Closing the back of a servo motor to IP54, this cover lies in a recess 2.5 mm deep whose outline joins a 113.8 mm circle and two crossed rectangles of 114.8 × 68.8 mm with 5.4 mm corners, blended by 12.6 mm radii. It rests 1 mm above the recess floor, the datum, on washers at four M4 threads on a 98 mm circle on the diagonals, over a foam gasket, and the shaft's end turns level with that floor. Nine leads leave in a row 29.4 mm long, centred 44 mm above the axis, through a rubber grommet; their plugs, up to 11.7 × 20.8 mm, are already fitted and must pass. The cover must be earthed through its screws, and 5,000 are needed a year.

The shaft turns only 1 mm below the lid, so it has to be a flat plate with nothing formed inward. Stamped sheet does that in one pierce-and-blank tool. Galvanised steel DX51D, 1.5 mm thick, fills the remaining depth and ends flush with the recess's rim. It is painted, but the screw seats are masked so that the screws earth it.

The outline follows the recess with 0.3 mm of play all round. The four screw holes are 4.5 mm.

The opening for the leads is a round-ended slot, 36 × 13 mm. Its length leaves rubber beyond the outer leads, and its width lets the 11.7 mm plugs through one by one, so the lid comes off without cutting a lead. The round ends give the grommet no corners to seal. About 6.6 mm of sheet remains between the slot and the lid's upper edge.

The model, in FreeCAD:

```python
"""Lid. z = 0 is its inner face, 1 mm above the recess floor; Z points out of the motor, Y up, and the shaft's axis is at x = y = 0."""

import math
import FreeCAD as App
import Part
from FreeCAD import Vector

FRAME = 120
RIB_R, RIB_XY, TUBE_R, COVE_R = 8, (29, 52), 59.5, 10
CLEAR = {3: 3.4, 4: 4.5, 5: 5.5, 6: 6.6}
LID_SEAT_INSET = 2.6
LID_T = 1.5
LID_PLAY = 0.3
LID_PCD = 98
GROMMET_Y, GROMMET_L, GROMMET_W = 44, 36, 13  # its slot passes the plugs, so that the lid comes off with no lead cut
Z = Vector(0, 0, 1)


def polar(radius, angle):
    return radius * math.cos(math.radians(angle)), radius * math.sin(math.radians(angle))


def circle_of(diameter, count, start=0):
    return [polar(diameter / 2, start + 360 * k / count) for k in range(count)]


LID_SCREWS = circle_of(LID_PCD, 4, 45)


def arc(radius, x, y, start, end):
    return Part.makeCircle(radius, Vector(x, y, 0), Z, start, end)


def frame_outline(z=0, inset=0):
    """The motor's section: a tube, four flat sides and eight screw ribs."""
    across, wide, rib = FRAME - 2 * inset, 2 * (RIB_XY[0] + RIB_R - inset), RIB_R - inset
    near, far = RIB_XY
    cove = COVE_R + inset
    # the coves touch the tube and the ribs' sides from outside
    cove_y = wide / 2 + cove
    cove_x = math.sqrt((TUBE_R + COVE_R) ** 2 - cove_y ** 2)
    angle = math.degrees(math.atan2(cove_y, cove_x))
    quarter = [
        Part.makeLine(Vector(across / 2, -near, 0), Vector(across / 2, near, 0)),
        arc(rib, far, near, 0, 90),
        Part.makeLine(Vector(far, wide / 2, 0), Vector(cove_x, wide / 2, 0)),
        arc(cove, cove_x, cove_y, 180 + angle, 270),
        arc(TUBE_R - inset, 0, 0, angle, 90 - angle),
        arc(cove, cove_y, cove_x, 180, 270 - angle),
        Part.makeLine(Vector(wide / 2, cove_x, 0), Vector(wide / 2, far, 0)),
        arc(rib, near, far, 0, 90),
    ]
    edges = [e.rotated(Vector(0, 0, 0), Z, 90 * k) for k in range(4) for e in quarter]
    return Part.Face(Part.Wire(edges)).translated(Vector(0, 0, z))


def lid_outline():
    return frame_outline(0, LID_SEAT_INSET + LID_PLAY)


def slot(length, width, x, y):
    r, half = width / 2, (length - width) / 2
    return Part.Face(Part.Wire([
        Part.makeLine(Vector(x - half, y - r, 0), Vector(x + half, y - r, 0)),
        arc(r, x + half, y, -90, 90),
        Part.makeLine(Vector(x + half, y + r, 0), Vector(x - half, y + r, 0)),
        arc(r, x - half, y, 90, 270),
    ]))


lid = lid_outline().extrude(Vector(0, 0, LID_T))
holes = [Part.makeCylinder(CLEAR[4] / 2, LID_T, Vector(x, y, 0)) for x, y in LID_SCREWS]
holes.append(slot(GROMMET_L, GROMMET_W, 0, GROMMET_Y).extrude(Vector(0, 0, LID_T)))
lid = lid.cut(holes)

result = lid
Part.show(result)
```
